The open-side end of a strap tensioner's shaft needs a hard journal that can be replaced without changing the shaft. From the shoulder of the shaft's hexagon, 14.9 mm across flats, a 10.95 mm spigot runs out for 8.7 mm and has an M6 thread in its end; the journal turns in a fixed sleeve of 15 mm bore that spans 0.3 to 13.5 mm from the same shoulder, and nothing may stand out beyond the sleeve. It carries up to 5.7 kN radially at slow speed with a little oil, and 4,000 are made a year.

A cap over the spigot gives the larger journal, and one screw in the spigot's end holds it. Under load the sleeve drags the bushing the way that undoes the screw, so the screw goes in with medium-strength threadlocker, which still lets the bushing be changed. The bushing is 13.1 mm long, so it ends 0.4 mm inside the sleeve.

The outside is 14.95 mm, for 0.05 mm of running play. An 11 mm bore, 8.9 mm deep, fits over the spigot and leaves a wall of 2 mm. The bore is 0.2 mm deeper than the spigot is long, so the screw pulls the bushing's rim hard against the hexagon's shoulder and not onto the spigot's end.

The closed end is 4.2 mm thick. That takes the countersink for an M6 flat-head screw, which finishes flush, with a 6.6 mm clearance hole below it.

I turn it from 16MnCr5, case-harden it 0.3 mm deep and grind the outside and the bore. Chamfers of 0.4 mm help it into the sleeve.

The part in CadQuery (millimetres):

```python
"""Bushing."""

import cadquery as cq

PLAY = 0.05
LEAD = 0.4
WHEEL_Y = (-14.5, -2)
SPIGOT_D = 11
BUSHING_D, BUSHING_WALL, BUSHING_Y = 15, 4.2, -27.6
END_HEAD_D = 13.44
END_CLEAR = 6.6

BUSHING_L = WHEEL_Y[0] - BUSHING_Y

bushing = (
    cq.Workplane("XY")
    .circle((BUSHING_D - PLAY) / 2)
    .extrude(BUSHING_L)
    .faces("|Z")
    .edges()
    .chamfer(LEAD)
    .faces("<Z")
    .workplane()
    .hole(SPIGOT_D, BUSHING_L - BUSHING_WALL)
    .faces(">Z")
    .workplane()
    .cskHole(END_CLEAR, END_HEAD_D, 90)
)

result = bushing
```
